Three of these pull a chuck onto its spindle; 9,000 a year. Set z = 0 at the chuck's rear face, plus into the spindle.

On the spindle side the hole is 16.7 mm for a standard 15.875 stud. A 19 mm cam crosses it, axis at z 17.5, passing 11.1 mm beside the stud's axis and 15.6° off the radius through the stud, on the anticlockwise side as seen from the spindle. As it turns, it must draw the stud inward.

On the chuck side there is a 16.5 hole 6.5 deep, then an M10 × 1 thread, full to z −22.1. The fitter must be able to set the stud one turn in or out and see the nominal setting. A lock screw's head, 10 across, lies from z −6.5 to −0.5 with its axis 11.5 mm from the stud's, radially outward; it must stop the stud turning.

Allow 10 kN of pull. Coolant gets in.

The cam acts on one side, so the stud has a round notch of 9.5 mm radius, skewed 15.6 degrees to lie along it. The notch is centred at z 16.5, 1 mm short of the cam's axis; its far flank stands in the cam's way and is drawn in. The stud runs on to z 32, leaving 6.5 mm of steel beyond the notch, end chamfer included, to take the pull.

A flute 1.8 mm deep clears the lock screw's head by about 0.4 mm, and its sides stop rotation. The shoulder sits 2 mm above the hole's floor, room for two turns inward. A fine line at z 0 marks the nominal setting.

The 8.5 mm thread relief is the smallest section: 10 kN / 57 mm² = 176 MPa, before the bending from a one-sided cam. The wall of the spindle's hole takes the cam's sideways push, but the pull itself acts at the middle of the notch's flank, about 4.8 mm off the stud's axis: 48 N m / 60 mm³ adds 800 MPa, which makes about 970 MPa. 42CrMo4 in its usual temper yields from 900 MPa, which is too little. The studs must be tempered to 42 to 45 HRC, where they yield at about 1200 MPa. The stud is turned from bright bar, milled, hardened and tempered, then blackened and oiled against rust.

The model, in FreeCAD:

```python
"""Camlock stud. z = 0 is the chuck's back face, and +z points into the spindle."""

import FreeCAD as App
import Part
from FreeCAD import Vector
from math import radians, sin

STUD_CIRCLE_R = 82.55 / 2
STUD_D = 15.875
STUD_THREAD = 10
STUD_SINK = 6.5
STUD_SET = 2  # a stud can be screwed in so much further, to time its cam
STUD_IN, STUD_OUT, STUD_THREAD_LENGTH = STUD_SINK - STUD_SET, 32, 14
STUD_NECK_D, STUD_NECK_W, STUD_CHAMFER = 8.5, 2, 1
INDEX_W, INDEX_DEPTH = 0.5, 0.3  # the line that is set level with the back face
NOTCH_R, CAM_Z, CAM_ANGLE = 19.05 / 2, 17.5, 15.6  # takes the spindle's radial cam, which lies so many degrees beside the stud
CAM_OFFSET = STUD_CIRCLE_R * sin(radians(CAM_ANGLE))
CAM_DRAW = 1  # the notch's far flank stands so far in the cam's way, which draws the stud in by it
NOTCH_Z = CAM_Z - CAM_DRAW
FLUTE_R = STUD_D / 2
FLUTE_DEPTH = 1.8
FLUTE_END = 9


def turned(outline):
    """A body of revolution about z, from its (r, z) corners."""
    points = [Vector(x, 0, z) for x, z in outline]
    profile = Part.Face(Part.makePolygon(points + points[:1]))
    return profile.revolve(Vector(0, 0, 0), Vector(0, 0, 1), 360)


r, thread, neck, tip = STUD_D / 2, STUD_THREAD / 2, STUD_NECK_D / 2, -STUD_IN - STUD_THREAD_LENGTH
stud = turned([
    (0, tip), (neck, tip), (thread, tip + thread - neck), (thread, -STUD_IN - STUD_NECK_W), (neck, -STUD_IN - STUD_NECK_W),
    (neck, -STUD_IN), (r, -STUD_IN), (r, 0), (r - INDEX_DEPTH, 0), (r - INDEX_DEPTH, INDEX_W), (r, INDEX_W),
    (r, STUD_OUT - STUD_CHAMFER), (r - STUD_CHAMFER, STUD_OUT), (0, STUD_OUT)])

flute_x = r - FLUTE_DEPTH + FLUTE_R
flute = Part.makeCylinder(FLUTE_R, FLUTE_END + STUD_IN, Vector(flute_x, 0, -STUD_IN))
flute_end = Part.makeSphere(FLUTE_R, Vector(flute_x, 0, FLUTE_END), Vector(0, 0, 1), 0, 90, 360)
stud = stud.cut(flute).cut(flute_end)

notch = Part.makeCylinder(NOTCH_R, 2 * STUD_D, Vector(-STUD_D, CAM_OFFSET, NOTCH_Z), Vector(1, 0, 0))
notch.rotate(Vector(0, 0, 0), Vector(0, 0, 1), CAM_ANGLE)
stud = stud.cut(notch)

result = stud.removeSplitter()
Part.show(result)
```
